The camera barrel of a pipe crawler rolls endlessly on a hollow spindle, and this part holds the spindle's bearings on the front of the camera carrier, with sewage outside and dry gas at 1.5 bar inside. From the carrier's front face, forward, two 6804 bearings (20 x 32 x 7 mm) lie at −4 to 3 and 15 to 22 mm, a shaft seal (24 x 35 x 6 mm) at 22.5 to 28.5 mm, and the back of the barrel at 30 mm, with a recess 44 mm across that ends at 32.5 mm. The carrier's wall is 6 mm thick, with a 36 mm bore, a ring groove 58.6 mm across outside, and three M4 screws from within on a 46 mm circle; a knock may push with 200 N along the axis, 45 mm off centre, and 120 are needed a year.

All seats share one axis, so it is a lathe part, turned from 6061 bar and then tapped for the three screws. A 35.96 mm spigot reaches 5 mm into the carrier's wall and carries the rear bearing there. That puts the bearings' middles 19 mm apart without making the neck longer. The knock then loads each with 200 × 45 / 19 = 474 N.

Between the bearings the bore narrows to 27 mm, and its two shoulders take thrust in both directions. The body is 62 mm across, which covers the carrier's ring groove.

Gas pushes the seal outward with 0.15 × 510 mm² = 76 N, so a retaining ring backs it. The body has to stop at 29 mm, before the barrel, and that leaves no metal for the ring's groove. A nose 42 mm across therefore runs on to 31.5 mm inside the barrel's recess, with 1 mm of clearance all round.

The model, in FreeCAD:

```python
"""Neck."""

import FreeCAD as App
import Part
from FreeCAD import Vector
from math import cos, radians, sin

BREAK, LEAD = -0.3, -0.5  # chamfers: a broken edge, a lead-in
SLIP = 0.04
K7 = 0.01
RETAINING_RINGS = {35: (37, 1.6, 30.5), 20: (21, 1.1, 17.2)}  # by bore: the DIN 472 groove's diameter and width, and the ring's own bore
PITCH = {1.6: 0.35, 2: 0.4, 2.5: 0.45, 3: 0.5, 4: 0.7, 5: 0.8, 6: 1, 8: 1.25, 10: 1.5, 12: 1.5, 16: 1.5}
NECK_D = 62
NECK_LONG = 29
NECK_PILOT = 36
NECK_BOLT_R = 23
ROLL_BEARINGS = (-4, 15)
ROLL_SEAL = (22.5, 28.5)
NECK_NOSE = (42, 31.5)


def outline(points):
    """A closed outline in the XZ plane. A negative third number chamfers that corner."""
    corners = []
    for before, here, after in zip(points[-1:] + points[:-1], points, points[1:] + points[:1]):
        at = Vector(here[0], 0, here[1])
        if len(here) > 2:
            leg = -here[2]
            a = (Vector(before[0], 0, before[1]) - at).normalize()
            b = (Vector(after[0], 0, after[1]) - at).normalize()
            corners += [at + a * leg, at + b * leg]
        else:
            corners.append(at)
    return Part.Face(Part.makePolygon(corners + corners[:1]))


def polar(r, angle):
    return r * cos(radians(angle)), r * sin(radians(angle))


def circle(r, count, start=0):
    return [polar(r, start + 360 * k / count) for k in range(count)]


def turned(points):
    """Revolves a half section of (diameter, z, corner) about z."""
    face = outline([(d / 2, *rest) for d, *rest in points])
    solid = face.revolve(Vector(0, 0, 0), Vector(0, 0, 1), 360)
    if solid.Volume < 0:
        solid.reverse()
    return solid


def retainer_groove(bore, start):
    """The corners of a retaining ring's groove, from the bore's mouth inward."""
    d, width, _ = RETAINING_RINGS[round(bore)]
    return [(bore, start + width), (d, start + width), (d, start), (bore, start)]


def holes(shape, places, steps):
    """Cuts a hole upward from z = 0 whose wall runs through these (diameter, depth) points at each place."""
    tool = turned([(0, steps[0][1]), *steps])
    return shape.cut([tool.translated(Vector(x, y, 0)) for x, y in places])


def point(d, depth):
    return [(d, depth), (0, depth + 0.3 * d)]


def tapped(shape, places, size, depth):
    pitch = PITCH[size]
    core = round(size - pitch + 0.001, 1)
    return holes(shape, places, [(size, 0), (size, depth), (core, depth), *point(core, depth + 1.6 * pitch)])


NECK_SCREWS = circle(NECK_BOLT_R, 3, 90)


def make_neck():
    (rear, front), seat = ROLL_BEARINGS, 32 - K7
    neck = turned([(seat, rear - 1, LEAD), (NECK_PILOT - SLIP, rear - 1, LEAD), (NECK_PILOT - SLIP, 0), (NECK_D, 0, BREAK), (NECK_D, NECK_LONG, -1),
                   (NECK_NOSE[0], NECK_LONG), (*NECK_NOSE, BREAK), (35, NECK_NOSE[1], LEAD), *retainer_groove(35, ROLL_SEAL[1]),
                   (35, ROLL_SEAL[0]), (seat, ROLL_SEAL[0], BREAK), (seat, front), (27, front), (27, rear + 7), (seat, rear + 7)])  # two 6804 bearings
    return tapped(neck, NECK_SCREWS, 4, 10.5)


result = make_neck()
Part.show(result)
```
